- One of a pair of driven arms that raise a crawler's camera carrier.
- Datum: the axis of the drive shaft. The shaft ends in a 9.92 mm square, 9.8 mm long, with a screw and washer outside it. The arm must point along the square's sides.
- Upper pivot: 200 mm away, parallel to the shaft. A flanged bush, 11 mm outside, is pressed in there; it is 11.8 mm long with its 1 mm flange.
- Torque at the shaft: 16 N·m on each arm in use, 37.5 N·m if the machine is hoisted wrongly.
- Swing: from level to 82 degrees.
- Two 5 mm cables are tied along one arm.
- Outdoors and in sewage; must bear knocks.
- 200 a year.

All the torque enters through the square, which decides the thickness. With 37.5 N·m on the shaft's 9.92 mm square, which bears over its 9.8 mm length, the pressure at its corners is 3 x 37,500 / (9.92² x 9.8) = 117 MPa in a plate 10 mm thick. That thickness also fills the square's length, with 0.2 mm over for the washer to clamp on.

The arm is 20 mm wide. At the shaft it bends with 37,500 / (10 x 20² / 6) = 56 MPa, so it could be slimmer there but for the square. Round the square it swells to a 26 mm eye, which leaves 5.9 mm of metal outside each corner.

The outline is flat, so it is laser-cut from stainless 304, which needs no coating where cables rub. A laser edge is too rough for the fits: the square is broached, and the 11 mm hole for the bush is reamed.

The part in FreeCAD (millimetres):

```python
"""Rear link."""

import FreeCAD as App
import Part
from FreeCAD import Vector

LINK_L = 200
LINK_W = 20
LINK_T = 10
LINK_EYE = 26
PIVOT_BUSH_D = 11
LIFT_SQUARE = 10
rear = True

r = LINK_W / 2
outline = Part.Wire([
    Part.LineSegment(Vector(0, -r, 0), Vector(LINK_L, -r, 0)).toShape(),
    Part.Arc(Vector(LINK_L, -r, 0), Vector(LINK_L + r, 0, 0), Vector(LINK_L, r, 0)).toShape(),
    Part.LineSegment(Vector(LINK_L, r, 0), Vector(0, r, 0)).toShape(),
    Part.Arc(Vector(0, r, 0), Vector(-r, 0, 0), Vector(0, -r, 0)).toShape(),
])
link = Part.Face(outline).extrude(Vector(0, 0, LINK_T))
if rear:
    # round the shaft's square
    link = link.fuse(Part.makeCylinder(LINK_EYE / 2, LINK_T)).removeSplitter()
for x in [LINK_L] if rear else [LINK_L, 0]:
    link = link.cut(Part.makeCylinder(PIVOT_BUSH_D / 2, LINK_T, Vector(x, 0, 0)))
if rear:
    link = link.cut(Part.makeBox(LIFT_SQUARE, LIFT_SQUARE, LINK_T,
                                 Vector(-LIFT_SQUARE / 2, -LIFT_SQUARE / 2, 0)))

result = link
Part.show(result)
```
